This shaft is the middle one of a two-stage spur gearbox that drives a delivery robot's wheel. Stations are measured along it from the outer face of the first bearing.

- Bearings: two 608 (8 x 22 x 7 mm), at 0 to 7 and 37 to 44 mm. Only their inner rings may be touched.
- Input: a gear 8 mm wide with a 12.00 mm plain bore, at 9 to 17 mm. It brings up to 5.4 N m and must not slip or creep.
- Output: the shaft drives a 63-tooth gear of module 1 and 20 degrees, 14 mm wide, at 20 to 34 mm. Centre distance is 40 mm.
- Speed 643 rpm, both directions, in grease.
- The whole shaft slides endways into its housing with gear and bearings fitted.
- 100 a year.

The centre distance fixes the pinion: 2 x 40 - 63 = 17 teeth. Its root is only 14.5 mm across, so a separate pinion on a 12 mm seat would keep a wall of 1.25 mm. I cut the teeth into the shaft instead.

5.4 N m at 8.5 mm radius is 635 N, about 150 MPa at the tooth root. 42CrMo4, turned from both ends, hobbed, hardened and ground, carries that with room for wear.

- The teeth run from 17 to 36 mm and overlap the driven gear at both ends.
- Their end face is the stop for the input gear. Its seat is 12.03 mm, a press fit of 0.03 that holds about 50 N m at friction 0.12, so no keyway weakens the shaft.
- The bearing seats are ground to 8.004 mm.
- An 11 mm collar, 1 mm long, keeps the teeth off the second bearing and touches its inner ring alone.
- Small chamfers lead the rings on.

The model, in CadQuery:

```python
"""Layshaft."""

import math
import cadquery as cq

SLOW_M = 1
LAYSHAFT_TEETH = 17
BACKLASH = 0.06
LAY_SEAT_D = 12
PRESS = 0.03
K5 = 0.004
LAY_STEPS = [(8 + K5, 7), (LAY_SEAT_D + PRESS, 10), (SLOW_M * (LAYSHAFT_TEETH + 2), 19), (11, 1), (8 + K5, 7)]


def stepped(steps, lead=0.4):
    """The outer line of a shaft, with a lead-in chamfer on each step."""
    line, z, sizes = [], 0, [0, *(d for d, _ in steps), 0]
    for before, (d, length), after in zip(sizes, steps, sizes[2:]):
        line += [(d / 2 - lead, z), (d / 2, z + lead)] if d > before else [(d / 2, z)]
        z += length
        line += [(d / 2, z - lead), (d / 2 - lead, z)] if d > after else [(d / 2, z)]
    return line


def teeth(module, count):
    """The outline of a 20 degree involute gear, with a tooth on +x."""
    pitch, angle = module * count / 2, math.radians(20)
    base, root, tip = pitch * math.cos(angle), pitch - 1.25 * module, pitch + module
    start = max(base, root)

    def flank(radius, side, k):
        roll = math.acos(min(base / radius, 1))
        half = (math.pi * module / 2 - BACKLASH) / (2 * pitch) + math.tan(angle) - angle - math.tan(roll) + roll
        turn = 2 * math.pi * k / count + side * half
        return radius * math.cos(turn), radius * math.sin(turn)

    gear = cq.Workplane("XY").moveTo(*flank(root, -1, 0))
    for k in range(count):
        if k > 0:
            gear = gear.lineTo(*flank(root, -1, k))
        gear = (
            gear.lineTo(*flank(start, -1, k))
            .threePointArc(flank(pitch, -1, k), flank(tip, -1, k))
            .lineTo(*flank(tip, 1, k))
            .threePointArc(flank(pitch, 1, k), flank(start, 1, k))
            .lineTo(*flank(root, 1, k))
        )
    return gear.close()


line, start = stepped(LAY_STEPS), LAY_STEPS[0][1] + LAY_STEPS[1][1]
shaft = (
    cq.Workplane("XZ")
    .polyline([(0, 0), *line, (0, line[-1][1])])
    .close()
    .revolve(360, (0, 0, 0), (0, 1, 0))
    .intersect(teeth(SLOW_M, LAYSHAFT_TEETH).extrude(3 * start))
)

result = shaft
```
